- Closes the bottom of an outdoor low-voltage cabinet and lets its cables in.
- Datum: middle of the cabinet's front face; x to the right, y to the back.
- The cabinet is 820 mm wide and 260 mm deep outside, in 2 mm sheet. Its front sheet passes in front of the floor.
- Two rails carry it, under x = ±360 to ±410, with holes for M10 at x = ±385, y = 50 and 200.
- Breakers stand at x = −240, −30 and 180; their cable terminals are at y = 211, 197 mm up. The outer two need M40 glands, the middle one M25.
- A lighting cable needs an M25 gland near x = 300.
- Lock nuts measure 50 and 32 mm across flats.
- IP34; 300 a year.

Rails support both ends and the cabinet's walls stiffen the edges, so a flat sheet is enough. It is 2 mm S235 like the walls, which suits welding them together, and measures 820 × 258 mm. The laser cuts outline and holes in one go, and paint follows welding.

The gland holes are placed for the cables. At y = 210 they lie straight below the terminals, so stiff cores need no bend to the front or back in the 197 mm available. The larger lock nut still clears the back wall by 19 mm. The lighting gland goes to x = 310, clear of the bolts at 385.

Holes are 40.3 and 25.3 mm, 0.3 over the threads, so that the glands' faces cover them fully. Four 11 mm holes match the rails.

CAD program (build123d, mm):

```python
"""LV floor."""

from build123d import *

SIDES = (-1, 1)
CUT = Mode.SUBTRACT
CLEAR = {4: 4.5, 5: 5.5, 6: 6.6, 8: 9, 10: 11, 12: 13.5, 16: 18}
HALF = 410
SEAT_BOLT_X = 385
SHEET = 2
LV_D = 260
LV_FLOOR_BOLT_Y = (50, 200)
FEEDER_GLANDS, LIGHTING_GLAND = [(-240, 210), (-30, 210), (180, 210)], (310, 210)


def both(half):
    return -half, half


def block(x, y, z, mode=Mode.ADD):
    with Locations((min(x), min(y), min(z))):
        Box(abs(x[1] - x[0]), abs(y[1] - y[0]), abs(z[1] - z[0]), align=Align.MIN, mode=mode)


def boss(d, span, spots=((0, 0),), axis="Z", mode=Mode.ADD):
    """Cylinders along an axis; spots are the two other coordinates, in the order x, y, z."""
    middle = sum(span) / 2
    centres = [{"X": (middle, u, v), "Y": (u, middle, v), "Z": (u, v, middle)}[axis] for u, v in spots]
    with Locations(*centres):
        Cylinder(d / 2, abs(span[1] - span[0]), rotation={"X": (0, 90, 0), "Y": (90, 0, 0), "Z": (0, 0, 0)}[axis], mode=mode)


def drill(d, spots=((0, 0),), axis="Z", span=both(10000)):
    boss(d, span, spots, axis, CUT)


with BuildPart() as part:
    block(both(HALF), (SHEET, LV_D), (0, SHEET))
    drill(CLEAR[10], [(s * SEAT_BOLT_X, y) for s in SIDES for y in LV_FLOOR_BOLT_Y])
    drill(40.3, FEEDER_GLANDS[::2])  # gland hole M40
    drill(25.3, [FEEDER_GLANDS[1], LIGHTING_GLAND])  # gland hole M25

result = part.part
```
